Four knives sit under the arms of a mower's disc, and one part number should do for all. Measure radii from the axis and heights from the disc's underside.

Each arm is 2 mm thick, ends at radius 100 and is 18 mm wide there, with M5 threads at radii 70 and 90 for button-head screws from below. Two knives must cut well below the arm and two above it, about 10 mm apart, so the clippings are chopped again. The housing's wall is at radius 153.5, its roof 8.5 mm up.

The disc turns at 3,400 rpm in either direction and meets twigs and sand. A set should last a season, and keep the weight down, because the disc has to stop within two seconds. That makes 32,000 a year.

One shape serves both levels if it is cranked and can be mounted either way up. The blade is offset by 5 mm; turned over, it cuts on the other side of the arm, and the two levels of edges come out about 11 mm apart. The crank starts at radius 103, just beyond the arm.

For wear I use 420 stainless, stamped from 1.5 mm strip, then hardened and ground. At 32,000 a year a progressive die pays. The bends are 35° with a 2.5 mm inside radius.

Both long edges are ground at 25° from radius 116 outward, so either direction of rotation cuts. A 0.2 mm land keeps the edge from chipping.

The knife is 18 mm wide, like the arm's end, and weighs about 18 g. At speed it pulls with roughly 240 N, shared by two screws. Its tip, at 149.5, clears the wall by 4 mm.

The part in CadQuery (millimetres):

```python
"""Knife."""

import math
import cadquery as cq

SIDES = (1, -1)
KNIFE_T, KNIFE_W, KNIFE_ROOT, KNIFE_TIP, KNIFE_HOLES = 1.5, 18, 60, 149.5, (70, 90)
KNIFE_CRANK, KNIFE_BEND_AT, KNIFE_BEND, KNIFE_BEND_R = 5, 103, 35, 2.5
KNIFE_BEVEL, KNIFE_LAND, KNIFE_EDGE_FROM = 25, 0.2, 116


def slope(degrees):
    return math.tan(math.radians(degrees))


def knife_crank():
    """The crank's straight length, and the x at which the blade is level again."""
    a, r = math.radians(KNIFE_BEND), KNIFE_BEND_R + KNIFE_T / 2
    straight = (KNIFE_CRANK - 2 * r * (1 - math.cos(a))) / math.sin(a)
    return straight, KNIFE_BEND_AT + 2 * r * math.sin(a) + straight * math.cos(a)


def make_knife():
    """x runs outward from the blade's axis; the root lies on z = 0 and the blade is cranked up, so that the disc's underside is at z = 1.5. Both long edges cut; turned over, it has its bevels on top."""
    half = KNIFE_W / 2
    a = math.radians(KNIFE_BEND)
    inner, outer = KNIFE_BEND_R, KNIFE_BEND_R + KNIFE_T
    level = knife_crank()[1]
    top = KNIFE_CRANK + KNIFE_T

    def lower(radius):
        """Where the lower bend runs into the crank's straight."""
        return KNIFE_BEND_AT + radius * math.sin(a), outer - radius * math.cos(a)

    def upper(radius):
        """Where the crank's straight runs into the upper bend."""
        return level - radius * math.sin(a), top - outer + radius * math.cos(a)

    knife = (
        cq.Workplane("XZ")
        .moveTo(KNIFE_ROOT, 0)
        .lineTo(KNIFE_BEND_AT, 0)
        .tangentArcPoint(lower(outer), relative=False)
        .lineTo(*upper(inner))
        .tangentArcPoint((level, KNIFE_CRANK), relative=False)
        .lineTo(KNIFE_TIP, KNIFE_CRANK)
        .lineTo(KNIFE_TIP, top)
        .lineTo(level, top)
        .tangentArcPoint(upper(outer), relative=False)
        .lineTo(*lower(inner))
        .tangentArcPoint((KNIFE_BEND_AT, KNIFE_T), relative=False)
        .lineTo(KNIFE_ROOT, KNIFE_T)
        .close()
        .extrude(half, both=True)
        .edges("|Z")
        .fillet(2)
    )
    holes = (
        cq.Workplane("XY")
        .pushPoints([(x, 0) for x in KNIFE_HOLES])
        .circle(5.5 / 2)
        .extrude(KNIFE_T)
    )
    knife = knife.cut(holes)

    land = top - KNIFE_LAND
    for s in SIDES:
        bevel = (
            cq.Workplane("YZ", origin=(KNIFE_EDGE_FROM, 0, 0))
            .polyline([(s * half, land), (s * (half - 5), land - 5 * slope(KNIFE_BEVEL)), (s * half, land - 5)])
            .close()
            .extrude(KNIFE_TIP + 1 - KNIFE_EDGE_FROM)
        )
        knife = knife.cut(bevel)
    return knife


result = make_knife()
```
